Design the lid of an optical tower that also carries the lens barrel, a 0.3 kg piece hanging inside. The tower is a tube of 72 mm outside and 60 mm bore. Seen from its axis, its top face has M2 threads on a 66 mm circle at 45, 135, 225 and 315 degrees, and a 3 mm dowel at 90 degrees on the same circle, standing 2 mm out. The barrel's flat top lies 2 mm below the tower's top face, with M3 threads on a 37 mm circle at 0, 90 and 270 degrees. The barrel's optics are off centre, so the angle matters, and its place across the tower should repeat within 0.1 mm. People wipe the lid with solvent, and nothing should stand proud for cloths to catch. Make 300 a year.

A round lid that centres a hanging barrel is lathe work. I turn it from 6061 bar, spigot side first, so that the spigot and the face around it are true to each other.

The spigot is 59.92 mm across, which leaves 0.08 mm of play in the 60 mm bore, inside the 0.1 mm asked. It is 2 mm deep and so meets the barrel's top as the lid meets the tower. The plate above is 5 mm thick, enough to sink all seven screw heads flush.

A blind hole, 3.1 mm wide and 3 mm deep, drops over the dowel from below. It settles the angle without showing outside; the spigot does the centring, so the hole can be loose. The three barrel screws stand at 0, 90 and 270 degrees, a pattern that fits the barrel one way only. Small 0.3 mm chamfers break the rim, and the outside is anodised against the solvent.

The part in CadQuery (millimetres):

```python
"""Tower cap."""

import math
import cadquery as cq

CLEAR = {2: 2.4, 2.5: 2.9, 3: 3.4, 4: 4.5}  # ISO 273 medium
CSINK = 2.24  # head of ISO 10642, in thread diameters
LEAD_IN = 0.5
SLIP = 0.04  # gap on each side between the spigot and its bore
TOWER_D = 72
TOWER_BORE = 60
TOWER_WALL_R = (TOWER_D + TOWER_BORE) / 4
CAP_T, CAP_SPIGOT, HANGER_R = 5, 2, 18.5
CAP_DOWEL_HOLE = (3.1, 3)


def polar(radius, *angles):
    return [(radius * math.cos(math.radians(a)), radius * math.sin(math.radians(a))) for a in angles]


CAP_SCREWS, HANGER_SCREWS = polar(TOWER_WALL_R, 45, 135, 225, 315), polar(HANGER_R, 0, 90, 270)
CAP_DOWEL_AT = polar(TOWER_WALL_R, 90)


def section(points):
    """Half of a turned piece, from (diameter, z) points."""
    return cq.Workplane("XZ").polyline([(d / 2, z) for d, z in points]).close()


CAP_PILOT = TOWER_BORE - 2 * SLIP
CAP_PROFILE = [(0, -CAP_SPIGOT), (CAP_PILOT - 1, -CAP_SPIGOT), (CAP_PILOT, LEAD_IN - CAP_SPIGOT), (CAP_PILOT, 0), (TOWER_D - 0.6, 0), (TOWER_D, 0.3),
               (TOWER_D, CAP_T - 0.3), (TOWER_D - 0.6, CAP_T), (0, CAP_T)]

dowel_d, dowel_deep = CAP_DOWEL_HOLE
dowel_hole = cq.Workplane("XY").pushPoints(CAP_DOWEL_AT).circle(dowel_d / 2).extrude(dowel_deep)

cap = (
    section(CAP_PROFILE)
    .revolve(360, (0, 0, 0), (0, 1, 0))
    .faces(">Z")
    .workplane(origin=(0, 0, CAP_T))
    .pushPoints(CAP_SCREWS)
    .cskHole(CLEAR[2], CSINK * 2, 90)
    .pushPoints(HANGER_SCREWS)
    .cskHole(CLEAR[3], CSINK * 3, 90)
    .cut(dowel_hole)
)

result = cap
```
